- Needed: 300 a year, one for each AGV drive module. It is the axis on which the sprung wheel frame swings by 4.8°.
- Datum: the middle of its length.
- Two fixed blocks hold it, 29.8 mm wide and centred at ±64 mm, with reamed seats of 15.98 mm. Each has an M5 set screw at its middle, square to the pin; both come from the rear.
- Four dry, PTFE-lined bushes of 16 mm bore swing on it, in lugs from 32 to 48 mm and from 80 to 96 mm on each side. A 1 mm bush flange faces each side of each block.
- It is pushed in from one end after the blocks and lugs stand in place. There is free room to ±105 mm.
- Worst load: 9.2 kN on one outer bush.
- Dust and mop water reach it.

The bushes want a hard, smooth running face, so the pin is a length of hardened stainless shaft, X46Cr13, faced, chamfered and ground to 15.96 mm. That leaves 0.04 mm in the bushes and lets the pin slide through both blocks at assembly.

Plain shaft steel does not meet the brief here. No grease covers it in the bushes, so mop water rusts it, and the rust wears the linings and seizes the pin in its blocks. X46Cr13 resists mop water and is still hard enough for the linings. The blocks are plain steel, so their seats get a film of waterproof grease before the pin goes in; the trace that it carries into the linings does no harm.

Bending settles the diameter. The 9.2 kN acts at the lug's middle, 9.1 mm from the block's face, which gives 84 Nm and about 210 MPa at the full section. That is modest for this steel.

It is 192 mm long, flush with the outer lugs, so the outer bushes lose only the length of its end chamfers. Two flats, 8 mm long and about 1 mm deep, lie at ±64 mm under the set screws. They stop the pin from turning or creeping, and any burr from a screw stays below the round, so the pin can be drawn out again. Chamfers of 1 mm lead it past the bushes' linings.

CAD program (OpenSCAD, mm):

```openscad
// Hinge pin.

$fn = 96;

LUG_X = 40;
LUG_W = 16;
FORK = 32;
BLOCK_X = LUG_X + (LUG_W + FORK) / 2;
BRACKET_L = FORK + 2 * LUG_W;
PIN_D = 16;
PIN_PLAY = 0.04;
PIN_L = 2 * BLOCK_X + BRACKET_L;
PIN_FLAT = 7;
PIN_FLAT_L = 8;
PIN_EDGE = 1;  // lead-in chamfer

// The section of a turned piece, to be revolved about Z.
module half_section(d, length, edge) {
    r = d / 2;
    end = length / 2;
    polygon([
        [0, -end],
        [r - edge, -end],
        [r, -end + edge],
        [r, end - edge],
        [r - edge, end],
        [0, end]
    ]);
}

difference() {
    // hardened stainless shaft X46Cr13, ground
    rotate_extrude()
        half_section(PIN_D - PIN_PLAY, PIN_L, PIN_EDGE);

    for (end = [-1, 1])
        translate([-PIN_D / 2, PIN_FLAT, end * BLOCK_X - PIN_FLAT_L / 2])
            cube([PIN_D, PIN_D, PIN_FLAT_L]);
}
```
